One watertight barrel a year is needed for a camera that looks straight down from an underwater vehicle. Its ends are closed by a lid above and a window below, with the same plug shape. Depths are from each end face.

- Each plug: 104.4 mm diameter to 8.5 mm deep, 102.8 mm from 11 to 22 mm. A groove from 12.5 to 17.2 mm, with a 97 mm floor, holds a 3.53 mm O-ring. Four M4 threads point outward at 6 mm, every 90 degrees. Outside the barrel, a rim 120 mm across and 8 mm thick bears on the end face and stops the plug there.
- The camera hangs from the lid's inner face and reaches 151 mm down. Its lens must stay at least 3 mm off the window.
- Neighbouring equipment leaves a space 130 mm in diameter.
- Fresh water to 12 m, so 1.2 bar from outside.
- The plugs are taken out and refitted by hand, and the rings must not be cut.

Four-inch schedule 40 PVC pipe, 114.3 x 102.3 mm, fits the space and needs only its ends turned and drilled. As a long tube it would collapse at 2E/(1-ν²) · (t/D)³, about 10 bar with its 6 mm wall, against 1.2 bar.

The length adds up from the contents: 22 mm of lid, 151 mm of camera, 5 mm of air and 22 mm of window, 200 mm in all.

Raw pipe isn't round enough to seal on, so each end is skimmed to 103 mm, 24 mm deep. That squeezes the rings by 15%. The first 9 mm are opened to 104.6 mm. A free ring is about 104.1 mm across, so it slides past the four screw holes without touching their edges, and a taper then leads it into the seat. The 4.5 mm holes sit 6 mm from each end, outside the seals.

The part in CadQuery (millimetres):

```python
"""Camera tube. Z runs along its axis from mid-length, so the end faces are at z = 100 and -100."""

import math
import cadquery as cq

SIDES = (1, -1)
CLEARANCE = {3: 3.4, 4: 4.5, 5: 5.5, 6: 6.6, 8: 8.5}

DUCT_OD = 114.3
DUCT_ID = 102.3
CAMERA_L, CAMERA_SEAT_D, CAMERA_SEAT_L, CAMERA_MOUTH_R = 200, 103, 24, 52.3
PLUG_SCREW_IN = 6
PLUG_SCREW_ANGLES = range(45, 360, 90)
CAMERA_SEAT = [(CAMERA_MOUTH_R + 0.5, CAMERA_L / 2), (CAMERA_MOUTH_R, CAMERA_L / 2 - 1), (CAMERA_MOUTH_R, CAMERA_L / 2 - 9), (CAMERA_SEAT_D / 2, CAMERA_L / 2 - 11.5),
               (CAMERA_SEAT_D / 2, CAMERA_L / 2 - CAMERA_SEAT_L), (DUCT_ID / 2, CAMERA_L / 2 - CAMERA_SEAT_L - 1)]

end = [(DUCT_OD / 2, CAMERA_L / 2), *CAMERA_SEAT]
tube = (
    cq.Workplane("XZ")
    .polyline(end + [(r, -z) for r, z in reversed(end)])
    .close()
    .revolve(360, (0, 0, 0), (0, 1, 0))
)

# Plug screw holes, from the axis out through the wall at both ends
for a in PLUG_SCREW_ANGLES:
    outward = (math.sin(math.radians(a)), math.cos(math.radians(a)), 0)
    holes = (
        cq.Workplane(cq.Plane(origin=(0, 0, 0), xDir=(0, 0, 1), normal=outward))
        .pushPoints([(s * (CAMERA_L / 2 - PLUG_SCREW_IN), 0) for s in SIDES])
        .circle(CLEARANCE[4] / 2)
        .extrude(DUCT_OD)
    )
    tube = tube.cut(holes)

result = tube
```
